- Holds a 13 mm wire bundle where it leaves the hollow shoulder of a robot arm, so that the arm turning round it doesn't chafe it.
- Datum: shoulder axis and the end face of the fixed trunnion, a ring from 82 to 100 mm diameter. The fixed inner ring of the arm's bearing lies flush round it, out to 105 mm; beyond that the bearing turns. x points through the bundle's exit.
- The bundle comes out square to the face at x = 37 mm, through a flute 16 mm wide in the ring's bore. It must be tied there, 7 mm up, and again at x = 22 mm, 26 mm up, where it heads across the axis.
- Two M3 threads in the face, at (40.9, -19.9) and (36.3, -27.4) mm.
- The arm sweeps round it: a bore of 111 mm up to 7 mm above the face, then one of 91 mm.
- Pull of the wires: 20 N, any direction.
- 1,500 a year. Bare metal edges would cut the insulation.

Two ties at different heights and radii ask for a foot, a post and a short arm. One piece of 3 mm S355 sheet gives all three with a single bend: laser, press brake, no tool to pay for.

The foot lies on the trunnion's ring under two M3 screws, and laps 2 mm over the bearing's fixed ring. Foot and heads stand 6 mm high, under the arm's narrower bore. The 8 mm wide post rises beside the bundle and takes the first tie. At 21 mm it turns inward as an 8 mm wide arm that ends at x = 16 mm and takes the second.

The post's far corner lies 41.0 mm from the axis, so the 91 mm bore passes it with 4.5 mm to spare. A pull of 20 N at 26 mm gives 520 N mm / 11.7 mm³ = 44 MPa in the 8 x 3 section with its rounded edges.

Powder coat goes on thickly, to cover the edges on which the wires are tied. But it draws back from sharp edges, and the laser's square ones could still cut the insulation. So the edges of the outline are rounded to 0.5 mm, all round and on both sides, before the blank is bent and coated.

The model, in FreeCAD:

```python
"""Shoulder bracket. The foot's underside is z = 0, and the post's face toward the bundle is y = 0, which lies at y = -6.5 from the shoulder axis."""

import math
import FreeCAD as App
import Part
from FreeCAD import Vector

X, Y, Z = Vector(1, 0, 0), Vector(0, 1, 0), Vector(0, 0, 1)
STRIP = 3
EDGE = 0.5  # powder coat draws back from a sharper one
CLEAR = {3: 3.4, 4: 4.5, 5: 5.5, 6: 6.6, 8: 9}
SHOULDER_BEARING = (100, 116, 8)
TRUNNION_BORE = 82
J2_BUNDLE = 6.5
J2_TIE_R = 22


def polar(radius, angle, z=0):
    return Vector(radius * math.cos(math.radians(angle)), radius * math.sin(math.radians(angle)), z)


J2_TIE_FOOT = [polar((TRUNNION_BORE + SHOULDER_BEARING[0]) / 4, angle) + Y * J2_BUNDLE for angle in (-26, -37)]

WIDTH = (32, 40)
FOOT = [(32, -26), (41, -26), (47, -15), (47, -9), (40, -9)]
LEG = [(32, 21), (J2_TIE_R - 6, 21), (J2_TIE_R - 6, 29), (40, 29)]

t = STRIP


def flap(points, root):
    outline = [(WIDTH[0], root), *points, (WIDTH[1], root), (WIDTH[0], root)]
    plate = Part.Face(Part.makePolygon([Vector(x, y, 0) for x, y in outline])).extrude(Z * t)
    corners = [e for e in plate.Edges
               if abs(e.CenterOfMass.z - t / 2) < 0.01 and abs(e.CenterOfMass.y - root) > 0.01]
    return plate.makeFillet(t / 2, corners)


foot = flap(FOOT, -2 * t)
for p in J2_TIE_FOOT:
    foot = foot.cut(Part.makeCylinder(CLEAR[3] / 2, t, p))

root_face = max(foot.Faces, key=lambda f: f.CenterOfMass.y)
bend = root_face.revolve(Vector(0, -2 * t, 2 * t), X, 90)

leg = flap(LEG, 2 * t).rotated(Vector(0, 0, 0), X, 90)

bracket = foot.fuse([bend, leg]).removeSplitter()

top = LEG[-1][1]
top_edges = [e for e in bracket.Edges if e.CenterOfMass.z > top - 0.01 and e.BoundBox.XLength > 1]
result = bracket.makeFillet(EDGE, top_edges)  # from the arm's top, both run on round the whole outline, whose corners and bend are tangent

Part.show(result)
```
